A hot fogging barrel tilts between two upright plates on a turntable and is clamped by hand on the other plate. This plate carries one pivot and must limit the tilt, so the barrel can never lie on the deck.

Datum: the pan axis, x forward, z up from the turntable's top.
- Turntable: 8 mm steel. The plate's inner face stands 79.5 mm from the middle, and there is room for its foot from x −88 to +118.
- Pivot pin: 11.92 mm, at x 56, z 234.
- A second 11.92 mm pin moves with the barrel, 144 mm from the pivot. With the barrel level it lies 11.5° rearward of straight down.
- Tilt must end at 15° down and 16.5° up.
- Loads: 400 N sideways at the pivot; 1,100 N on the second pin if somebody leans on the barrel.

60 a year, outdoors.

Everything this plate does can be cut in one flat profile, so it is laser-cut 5 mm S235, welded to the turntable and powder coated.

The stop is an arc slot of 144 mm radius about the pivot, 12.5 mm wide. Its centre line runs from 26.5° behind straight down to 5° ahead of it, which gives the two tilt limits. At least 27 mm of plate remains between slot and front edge. The pin presses on the slot's end with 1,100 / (5 × 12) = 18 MPa.

The sideways load sets the width. It bends the plate most where the slot leaves only 88 mm of it, 138 mm below the pivot: 400 N gives 150 MPa there, against 235 MPa at yield. The foot, 173 mm long, sees 130 MPa. Above, the plate narrows to a 31 mm radius round the pivot hole, which is reamed to 12 mm because the laser's edge is too rough for a pin that turns. The hole is plugged while the plate is coated: 0.06 mm of powder on its wall would take 0.12 mm off the diameter, and the pin has only 0.08 mm of play. The bare bore is greased before the pin goes in, as rust would soon fill that play outdoors.

The model, in CadQuery:

```python
"""Stop cheek, drawn flat: x forward from the pan axis, y up, with the turntable's top at y = 450."""

import math
import cadquery as cq

DECK_Z = 385
PLINTH = (272, 356, 45)
PLINTH_TOP = DECK_Z + PLINTH[2]
BASE_T = 10
SLIDE_DISC = (220, 2)
TABLE_Z = PLINTH_TOP + BASE_T + SLIDE_DISC[1]
TABLE_T = 8
CLAMP_SLOT = (-33, 12)
PIVOT_AT = (56, 684)
TILT_RANGE = (-19.5, CLAMP_SLOT[1])  # counted from the barrel at 4.5° up, where the second pin lies CLAMP_ANGLE behind straight down; it keeps the hot barrel off deck and tracks at every pan angle
TILT_PIN_D = 12
CHEEK_T = 5
CLAMP_R = 144
CLAMP_ANGLE = 7
CHEEK_TOP, CHEEK_TOP_R = (60, 680), 31
CHEEK_REAR, CHEEK_FRONT = [(-63, 0), (-65, 57), (-58, 132)], 110  # height above the turntable


def polar(origin, length, angle):
    return origin[0] + length * math.cos(math.radians(angle)), origin[1] + length * math.sin(math.radians(angle))


def heading(a, b):
    return math.degrees(math.atan2(b[1] - a[1], b[0] - a[0]))


def arc_slot(center, radius, start, end, width, depth):
    outer, inner = radius + width / 2, radius - width / 2
    middle = (start + end) / 2
    return (
        cq.Workplane("XY")
        .moveTo(*polar(center, outer, start))
        .threePointArc(polar(center, outer, middle), polar(center, outer, end))
        .threePointArc(polar(polar(center, radius, end), width / 2, end + 90), polar(center, inner, end))
        .threePointArc(polar(center, inner, middle), polar(center, inner, start))
        .threePointArc(polar(polar(center, radius, start), width / 2, start - 90), polar(center, outer, start))
        .close()
        .extrude(depth)
    )


travel = TILT_RANGE
slot = TILT_PIN_D + 0.5

foot = TABLE_Z + TABLE_T
rear = [(x, foot + z) for x, z in CHEEK_REAR]
lean = [heading(CHEEK_TOP, p) + s * math.degrees(math.acos(CHEEK_TOP_R / math.dist(CHEEK_TOP, p))) for p, s in (((CHEEK_FRONT, foot), 1), (rear[-1], -1))]

cheek = (
    cq.Workplane("XY")
    .polyline([polar(CHEEK_TOP, CHEEK_TOP_R, lean[1]), *rear[::-1], (CHEEK_FRONT, foot), polar(CHEEK_TOP, CHEEK_TOP_R, lean[0])])
    .threePointArc(polar(CHEEK_TOP, CHEEK_TOP_R, 90), polar(CHEEK_TOP, CHEEK_TOP_R, lean[1]))
    .close()
    .extrude(CHEEK_T)
    .edges("|Z")
    .filter(lambda e: foot + 1 < e.Center().y < rear[-1][1] + 1)
    .fillet(40)
)
cheek = cheek.cut(cq.Workplane("XY").moveTo(*PIVOT_AT).circle(TILT_PIN_D / 2).extrude(CHEEK_T))
cheek = cheek.cut(arc_slot(PIVOT_AT, CLAMP_R, 270 - CLAMP_ANGLE + travel[0], 270 - CLAMP_ANGLE + travel[1], slot, CHEEK_T))

result = cheek
```
